Still axle of a hub-motor wheel, held by the vehicle at one end. Positions in mm from the tyre's middle, plus toward the free end.
- Clamp block: 16 mm bore, −88 to −46. Its plate needs a flat 2 deep from −84 to −49, and must hold the shaft both ways.
- Lip seal for a 17 mm shaft, −42.5 to −35.5, slid on from the clamp end.
- 6003 bearing (17 bore), −33.5 to −23.5, fixed both ways.
- Stator hub, 16 bore, −4.5 to 7.5, with a 5 mm keyway on the flat's side; 6 N m.
- 6001 bearing (12 bore), 11 to 19, floating; a wave washer, 17 across, fills a 1 mm gap before it.
- Cable bush at the clamp end: 8 across, 14 long, with a 9 mm bead 9 to 11 mm in. The cores, a 6.2 mm bundle, leave between 6003 and hub, opposite the flat.
- 500 N at 0, shocks of 1,500 N. 1,500 a year.

The worst bending is at the flat's inner end: 1,500 N × 49 mm = 73.5 N m in a shock. With the flat and an 8 mm bore, the section modulus is about 312 mm³, so the stress is 236 MPa. Mild steel would yield. I take quenched and tempered 42CrMo4 bar, turned and milled, with the seal track induction hardened and the seats ground.

Diameters step down from a 22 mm collar both ways, so every neighbour slides on from its own end. The collar is the stop for the 6003 and the hub, and circlip grooves hold their other faces. It also leaves metal round the 7 mm wire hole, which slants out at 45° from the end of the bore.

Tapers of 15° at the stub's end and before the 17 mm track spare the seal's lip. The flat's edges would still cut it, so the seal goes on over a thin fitting sleeve that covers them. The flat stops 4 mm short of the end, so both its shoulders hold the clamp plate. A 60° centre in the tip serves the grinder.

The part in build123d (millimetres):

```python
"""Shaft."""

from math import radians, tan
from build123d import *

LEAD_IN = 0.4  # chamfer on the shaft's steps and the mouth of its cable bore
TAPER = 15  # of the long lead-ins, for the seal's lip
SHEET_T = 0.5
SHEETS = 52
STACK_TOP = 12
STACK_L = SHEETS * SHEET_T
STACK_BOTTOM = STACK_TOP - STACK_L
RIM_MOUTH_L = 5
RIM_BOTTOM = STACK_BOTTOM - RIM_MOUTH_L
SMALL_BORE = 12
SMALL_W = 8
LARGE_BORE = 17
LARGE_W = 10
SMALL_Z = 11  # the two bearings' faces toward the vehicle
LARGE_Z = -33.5
SHAFT_CLIP_GROOVE_W = 1.1
SHAFT_CLIP_GROOVE_D = 16.2
HUB_CLIP_GROOVE_D = 15.2
WAVE_GAP = 1
SEAL_BORE_L = 7.5
SEAL_START_D = 14.9
SHOULDER_L = 2
LARGE_SEAT_H = RIM_BOTTOM - LARGE_Z
INNER_BOSS_H = LARGE_SEAT_H + SHOULDER_L + SEAL_BORE_L
BOSS_FACE_Z = RIM_BOTTOM - INNER_BOSS_H
STUB_D, STUB_L = 16, 45  # D-shaft for the vehicle's clamp block
FLAT_L, FLAT_DEPTH, FLAT_START = 35, 2, 4  # the flat has a shoulder at each end, so the clamp plate holds the wheel both ways
COLLAR_D = 22
HUB_BORE, HUB_PRESS = 16, 0.035  # ground into reamed; the key takes the torque, and a circlip the thrust
HUB_BOTTOM, HUB_TOP = -4.5, 7.5
SEAT_PLAY = 0.01  # g6, since the inner rings stand still
SEAL_OVERRUN = 1
CENTRE_ANGLE, CENTRE_DEPTH = 60, 3.5  # in the tip, for the grinder and for the mandrel that guides the stator into the magnets
CABLE_BORE, CABLE_BORE_DEPTH = 8, 64
BEAD_D, BEAD_W, BEAD_AT = 9, 2, 9  # groove in the cable bore, for the bush's bead
WIRE_HOLE_D, WIRE_HOLE_ANGLE, WIRE_HOLE_OVERRUN = 7, 45, 0.5
KEY_W = 5
KEY_L = 10
KEY_SEAT_DEPTH = 3
DRILL_POINT = 118
SHAFT_TIP = SMALL_Z + SMALL_W
SHAFT_END = BOSS_FACE_Z - STUB_L
ELBOW_Z = SHAFT_END + CABLE_BORE_DEPTH
KEY_Z = (HUB_BOTTOM + HUB_TOP) / 2
STUB_TAPER_L = (STUB_D - SEAL_START_D) / 2 / tan(radians(TAPER))
RAMP_L = (LARGE_BORE - SEAT_PLAY - STUB_D) / 2 / tan(radians(TAPER))
ON_BASE = (Align.CENTER, Align.CENTER, Align.MIN)


def circles(part, *sizes):
    """The part's round edges about z, each given by diameter and height."""
    rounds = part.edges().filter_by(GeomType.CIRCLE)
    return [e for e in rounds for d, z in sizes if abs(2 * e.radius - d) < 0.001 and (e.arc_center - Vector(0, 0, z)).length < 0.001]


def wire_hole_plane():
    """Where the slanted wire hole leaves the cable bore; its z points out of the shaft."""
    return Plane.XY.offset(ELBOW_Z).rotated((0, WIRE_HOLE_ANGLE, 0))


def key_sketch():
    with BuildSketch(Plane.ZY.offset(HUB_BORE / 2 - KEY_SEAT_DEPTH)) as outline:
        with Locations((KEY_Z, 0)):
            SlotOverall(KEY_L, KEY_W)
    return outline.sketch


point, track = tan(radians(90 - DRILL_POINT / 2)), BOSS_FACE_Z - SEAL_OVERRUN
steps = [(LARGE_BORE - SEAT_PLAY, track, LARGE_Z + LARGE_W),
         (COLLAR_D, LARGE_Z + LARGE_W, HUB_BOTTOM),
         (HUB_BORE + HUB_PRESS, HUB_BOTTOM, SMALL_Z - WAVE_GAP),
         (SMALL_BORE - SEAT_PLAY, SMALL_Z - WAVE_GAP, SHAFT_TIP)]
with BuildPart() as shaft:
    with BuildSketch(Plane.XZ):
        Polygon((0, SHAFT_END), (SEAL_START_D / 2, SHAFT_END), (STUB_D / 2, SHAFT_END + STUB_TAPER_L), (STUB_D / 2, track - RAMP_L),
                (steps[0][0] / 2, track), (0, track), align=None)
        for d, start, end in steps:
            with Locations((0, start)):
                Rectangle(d / 2, end - start, align=Align.MIN)
        with Locations((SHAFT_CLIP_GROOVE_D / 2, LARGE_Z - SHAFT_CLIP_GROOVE_W), (HUB_CLIP_GROOVE_D / 2, HUB_TOP)):
            Rectangle(LARGE_BORE, SHAFT_CLIP_GROOVE_W, align=Align.MIN, mode=Mode.SUBTRACT)
        Polygon((0, SHAFT_END), (CABLE_BORE / 2, SHAFT_END), (CABLE_BORE / 2, ELBOW_Z), (0, ELBOW_Z + point * CABLE_BORE / 2), align=None, mode=Mode.SUBTRACT)
        with Locations((0, SHAFT_END + BEAD_AT)):
            Rectangle(BEAD_D / 2, BEAD_W, align=Align.MIN, mode=Mode.SUBTRACT)
        Polygon((0, SHAFT_TIP - CENTRE_DEPTH), (CENTRE_DEPTH * tan(radians(CENTRE_ANGLE / 2)), SHAFT_TIP), (0, SHAFT_TIP), align=None, mode=Mode.SUBTRACT)
    revolve(axis=Axis.Z)
    chamfer(circles(shaft, (COLLAR_D, LARGE_Z + LARGE_W), *((d, end) for d, _, end in steps[1:]), (CABLE_BORE, SHAFT_END)), LEAD_IN)
    with Locations((FLAT_DEPTH - STUB_D / 2, 0, SHAFT_END + FLAT_START)):
        Box(STUB_D, STUB_D, FLAT_L, align=(Align.MAX, Align.CENTER, Align.MIN), mode=Mode.SUBTRACT)
    extrude(key_sketch(), amount=KEY_W, mode=Mode.SUBTRACT)
    with Locations(wire_hole_plane().offset(-WIRE_HOLE_OVERRUN)):
        Cylinder(WIRE_HOLE_D / 2, COLLAR_D, align=ON_BASE, mode=Mode.SUBTRACT)

result = shaft.part
```
